A robot's tool flange turns beside a fixed housing, and the last axis is zeroed by a gauge cartridge pointing inward at a notch in the flange's rim; this part carries the cartridge. Its seat is 22 mm across with a 12 mm bore 21 mm deep, centred 112 mm from the flange's axis; a 4 mm locking pin crosses that bore 10 mm down, at 45° to the radius. The notch is 53 mm above the seat at 80 mm radius, and a gearbox flange of 100 mm radius passes 12 to 26 mm above the seat. The M12 cartridge has a 24 mm threaded stem and a pin reaching 15 mm further; 400 a year, exposed to knocks from cartons.

What stands this close to a gearbox flange has to be slim. A 20 mm round post clears it by 2 mm, and is turned with its spigot from 42CrMo4 bar, whose high yield strength helps it survive a knock. It is zinc-plated.

The 12.04 mm spigot is 20 mm long and pressed into the bore. A reamed 4 mm cross hole, 10 mm below the seat, takes the pin that stops the post from turning or creeping out. It is drilled and reamed through housing and post together, once the post is pressed in with its flat square to the radius: holes made apart would not line up for a fitted pin.

The post is 64 mm tall. A flat on its outer side, 3 mm from the centre line, gives the cartridge a square seat 115 mm from the flange's axis. The pin can reach in to 76 mm, so it bears on the 80 mm rim and drops into the notch. The M12 thread runs through the remaining 13 mm, 53 mm above the seat.

CAD program (build123d, mm):

```python
"""Gauge post."""

import math
from typing import NamedTuple
from build123d import *

X, Y, Z = Vector(1, 0, 0), Vector(0, 1, 0), Vector(0, 0, 1)
PITCH = {3: 0.5, 4: 0.7, 5: 0.8, 6: 1, 8: 1.25, 10: 1.5, 12: 1.75, 16: 2, 20: 2.5, 24: 3}
TIGHT = 0.02
LEAD_IN = 0.8  # chamfer at the mouth of each fitting bore
MILLED = ("face", "pocket", "bore", "back", "groove", "undercut")


def facing(point, way):
    """The plane through a point that looks along an axis; its x is the next axis."""
    return Plane(origin=point, x_dir=Y if abs(way.X) > 0.9 else Z if abs(way.Y) > 0.9 else X, z_dir=way)


def on(point, way):
    """The place of a piece whose z points along an axis."""
    return facing(point, way).location


def spots(point, way, offsets):
    return [facing(point, way).from_local_coords((u, v, 0)) for u, v in offsets]


def corners(u, v):
    return [(u, v), (-u, v), (-u, -v), (u, -v)]


class Cut(NamedTuple):
    """A machined feature. Kinds: drill, blind (it ends in the drill's point), ream, tap, tap through, bore (a fit), face, back (a face
    behind a flange), groove (in a face), undercut (in a bore), and pocket (the hull of its points, with a diameter for each)."""
    kind: str
    way: Vector  # toward the tool
    points: list  # at the mouth
    d: float
    depth: float
    cored: float = 0  # diameter that is open already
    keep: float = 0  # diameter of a spigot left standing
    pitch: float = 0  # if not coarse

    def at(self, place):
        return self._replace(way=(place * Pos(self.way)).position - place.position, points=[(place * Pos(p)).position for p in self.points])


class Round(NamedTuple):
    """A turned shape along z: steps of (diameter, z at which it ends), outside and inside."""
    start: float
    outer: list
    bore: list = ()
    grooves: list = ()  # (diameter, from, to), outside
    recesses: list = ()  # the same, inside
    chamfer: float = 0.5


HAND = 215
GAUGE_DOWEL = (4, 20)
NOTCH_6, GAUGE_6_ANGLE, POST_SEAT = Vector(80, 0, -19), 135, 143  # in the flange's rim; its cartridge stands in a post on the swing housing
GAUGE_POST, GAUGE_POST_AT = Round(-20, [(12 + 2 * TIGHT, 0), (20, 64)]), on((POST_SEAT, 0, 0), X) * Rot(0, 0, GAUGE_6_ANGLE) * Pos(112, 0, 0)
GAUGE_6 = Vector(3, 0, HAND + NOTCH_6.Z - POST_SEAT)
POST_DOWEL = Cut("ream", -Y, [GAUGE_POST_AT.position - (10, 12, 0)], GAUGE_DOWEL[0], 22.5)
GAUGE_POST_CUTS = [Cut("pocket", X, spots((10, 0, GAUGE_6.Z + 1), X, corners(10, 5)), (16,) * 4, 10 - GAUGE_6.X), Cut("tap through", X, [GAUGE_6], 12, 13),
                   POST_DOWEL.at(GAUGE_POST_AT.inverse())]


def tangents(circles):
    """The straight stretches of a band round circles (u, v, radius), which are listed anticlockwise."""
    lines = []
    for (u, v, r), (p, q, s) in zip(circles, [*circles[1:], circles[0]]):
        angle = math.atan2(q - v, p - u) - math.acos((r - s) / math.hypot(p - u, q - v))
        lines.append(((u + r * math.cos(angle), v + r * math.sin(angle)), (p + s * math.cos(angle), q + s * math.sin(angle))))
    return lines


def band(circles, plane=Plane.XY):
    """The sketch inside a band round circles."""
    with BuildSketch(plane) as sketch:
        if len(circles) == 1:
            with Locations(circles[0][:2]):
                Circle(circles[0][2])
        else:
            lines = tangents(circles)
            with BuildLine():
                for (a, b), (c, _) in zip(lines, [*lines[1:], lines[0]]):
                    Line(a, b)
                    TangentArc(b, c, tangent=Vector(b) - Vector(a))
            make_face()
    return sketch.sketch


def spun(points, plane=Plane.XY):
    """The solid that an outline of (radius, z) sweeps about a plane's z; a third number rounds that corner."""
    with BuildPart() as part:
        with BuildSketch(Plane.XZ) as sketch:
            Polygon(*[p[:2] for p in points], align=None)
            for r, z, radius in (p for p in points if len(p) == 3):
                fillet(sketch.vertices().sort_by_distance((r, z, 0))[0], radius)
        revolve(axis=Axis.Z)
    return part.part.solid().transform_shape(plane.reverse_transform)


def rod(d, start, end, plane=Plane.XY, bore=0):
    return spun([(bore / 2, start), (d / 2, start), (d / 2, end), (bore / 2, end)], plane)


def remove(*shapes):
    add(list(shapes), mode=Mode.SUBTRACT)


def contour(shape, inside=False):
    """The outer or inner line of a turned shape as (radius, z), with a chamfer on each edge that stands out."""
    steps, sign, c = (shape.bore or [(0, shape.outer[-1][1])], -1, shape.chamfer) if inside else (shape.outer, 1, shape.chamfer)
    points, z = [], shape.start
    for k, (d, end) in enumerate(steps):
        proud = [d > 0 and (not 0 <= n < len(steps) or sign * (d - steps[n][0]) > 3 * c) for n in (k - 1, k + 1)]
        points += [(d / 2 - sign * c, z), (d / 2, z + c)] if proud[0] else [(d / 2, z)]
        points += [(d / 2, end - c), (d / 2 - sign * c, end)] if proud[1] else [(d / 2, end)]
        z = end
    return points


def turn(shape):
    add(spun(contour(shape) + contour(shape, inside=True)[::-1]))
    for d, start, end in shape.grooves:
        remove(rod(2 * d, start, end, bore=d))
    for d, start, end in shape.recesses:
        remove(rod(d, start, end))


def pocket_circles(cut, plane):
    """A pocket's circles in a plane, anticlockwise."""
    circles = [(*tuple(plane.to_local_coords(Vector(p)))[:2], d / 2) for p, d in zip(cut.points, cut.d)]
    u, v = (sum(c[k] for c in circles) / len(circles) for k in (0, 1))
    return sorted(circles, key=lambda c: math.atan2(c[1] - v, c[0] - u))


def tap_drill(cut):
    """Diameter and depth of the hole under a thread."""
    pitch = cut.pitch or PITCH[cut.d]
    return round(cut.d - pitch + 0.01, 1), cut.depth + 2 * pitch


def cutters(cut):
    """The solids that a machined feature takes away."""
    if cut.kind == "pocket":
        plane = facing(cut.points[0], cut.way)
        return [Solid.extrude(band(pocket_circles(cut, plane), plane.offset(0.1)).face(), -cut.way * (cut.depth + 0.1))]
    r, inner = cut.d / 2, cut.keep / 2
    outline = [(inner, 0), (r, 0), (r, -cut.depth), (inner, -cut.depth)]
    if cut.kind == "bore":
        outline[1:2] = [(r + LEAD_IN, 0), (r, -LEAD_IN)]
    if cut.kind == "tap":
        core, deep = tap_drill(cut)
        outline[3:] = [(core / 2, -cut.depth), (core / 2, -deep), (0, -deep - core / 2 * math.tan(math.radians(20)))]
    if cut.kind == "blind":
        outline[3] = (0, -cut.depth - r * math.tan(math.radians(31)))
    tool = spun(outline)
    return [tool.moved(on(point, cut.way)) for point in cut.points]


def machine(cuts):
    """Faces and bores one by one, then all holes."""
    for cut in cuts:
        if cut.kind in MILLED:
            remove(*cutters(cut))
    if holes := [tool for cut in cuts if cut.kind not in MILLED for tool in cutters(cut)]:
        remove(*holes)


shape = GAUGE_POST
cuts = GAUGE_POST_CUTS

with BuildPart() as part:
    turn(shape)
    machine(cuts)

result = part.part
```
